- An operator reaches under a hood's floor and slides a thin blind with this part.
- Datum: the blind's underside is z = 0; x is the slide direction; the part's centre is x = y = 0, in mm.
- Blind: 1.5 thick, 1.16 kg. Its middle is 530 to the side, and its friction of about 3 N acts there.
- Floor: z = −4.3 to −1.3, with a slot 10.3 wide along x.
- Two 623 ball bearings (3 × 10 × 4) at x = ±35 roll in the slot and keep the blind square. M3 screws come down through blind and bearings, with a 0.5 washer under the blind.
- Rubber stop: 12 across, reaching down to z = −22, centred at x = 305.5. Wanted travel: 250 or more.
- Robot arms pass at z = −132; leave 25 for a finger.
- Needed: 25 a year.

Pulling one edge of a wide blind turns it: 3 N × 0.53 m over bearings 70 mm apart puts about 23 N on each. The part must hold both bearings firmly and fill a hand.

At 25 a year a mould isn't worth making, so it is printed in PA12 powder and dyed black. Printing also forms the neck, side recesses and underside grooves in one piece.

The body is 85 × 30 mm and reaches down to z = −42.3, far above the arms. Its top lies 0.7 mm under the floor, so it doesn't rub. Two 7 mm bosses lift the bearings to the slot's height. Each has a 4 mm hole, 8 mm deep, for a heat-set M3 insert, because the screws would soon strip threads in nylon.

Between the bearings a 54 × 9 mm neck stands in the slot with 0.65 mm on each side, so the bearings do the guiding. The flat end meets the stop after 257 mm.

CAD program (build123d, mm):

```python
"""Blind grip. Origin on the blind's underside."""

import math
from build123d import *

Y = Vector(0, 1, 0)
Z = Vector(0, 0, 1)
BOTH = (-1, 1)
TRAY_Z = 1181
TRAY_T = 3
TRAY_TOP = TRAY_Z + TRAY_T
BLIND_Z = TRAY_TOP + 1.3
GRIP_L = 85
ROLLER_XS = (-35, 35)
ROLLER_Z = -4.5
GRIP_NECK = (54, 9)


def facing(point, way):
    return Location(Plane(origin=point, z_dir=way))


def outline(*corners):
    """A face through corners (u, v), or (u, v, radius) where they are round."""
    points, turns = [Vector(c[0], c[1]) for c in corners], []
    for k, (corner, point) in enumerate(zip(corners, points)):
        radius = corner[2] if len(corner) > 2 else 0
        back, ahead = (points[k - 1] - point).normalized(), (points[(k + 1) % len(points)] - point).normalized()
        half = math.radians(back.get_angle(ahead)) / 2
        crown = point + (back + ahead).normalized() * (radius / math.sin(half) - radius) if radius else None
        turns.append((point + back * (radius / math.tan(half)), crown, point + ahead * (radius / math.tan(half))))
    with BuildSketch() as sketch:
        with BuildLine():
            for k, (start, crown, end) in enumerate(turns):
                if (start - turns[k - 1][2]).length > 1e-6:
                    Line(turns[k - 1][2], start)
                if crown is not None:
                    ThreePointArc(start, crown, end)
        make_face()
    return sketch.sketch


def panel(u0, u1, v0, v1, radius=0):
    return outline((u0, v0, radius), (u1, v0, radius), (u1, v1, radius), (u0, v1, radius))


def along_y(sketch, y0, y1, mode=Mode.ADD):
    extrude(Plane.XZ.offset(-y0) * sketch, amount=y1 - y0, dir=Y, mode=mode)


def along_z(sketch, z0, z1, mode=Mode.ADD):
    extrude(Plane.XY.offset(z0) * sketch, amount=z1 - z0, dir=Z, mode=mode)


def boss(d, points, way, height, mode=Mode.ADD):
    with Locations(*[facing(p, way) for p in points]):
        Cylinder(d / 2, height, align=(Align.CENTER, Align.CENTER, Align.MIN), mode=mode)


def drill(d, points, way, depth):
    boss(d, points, way, depth, Mode.SUBTRACT)


def slots(length, width, places):
    with BuildSketch() as sketch:
        with Locations(*places):
            SlotOverall(length, width)
    return sketch.sketch


shoulder, step, low = TRAY_Z - 0.7 - BLIND_Z, 1153 - BLIND_Z, 1143 - BLIND_Z
with BuildPart() as grip:
    along_y(panel(-GRIP_L / 2, GRIP_L / 2, step, shoulder), -15, 15)
    along_y(outline((-37.5, step), (-37.5, low, 8), (37.5, low, 8), (37.5, step)), -15, 15)
    for s in BOTH:
        face = (s * 14.25 - 0.75, s * 14.25 + 0.75)
        along_y(panel(-37.5, 37.5, step - 1, shoulder - 6), *face, Mode.SUBTRACT)
        along_y(panel(-21, 21, shoulder - 9.5, shoulder - 6), *face)
        along_y(panel(-31, 31, low + 4, low + 5.5), *face, Mode.SUBTRACT)
    drill(3, [(x, -15, low) for x in (-24, -9.5, 9.5, 24)], Y, 30)
    along_z(slots(*GRIP_NECK, [(0, 0)]), shoulder, -0.3)
    boss(7, [(x, 0, shoulder) for x in ROLLER_XS], Z, ROLLER_Z - shoulder)
    drill(4, [(x, 0, ROLLER_Z) for x in ROLLER_XS], -Z, 8)  # for heat-set inserts M3

result = grip.part
```
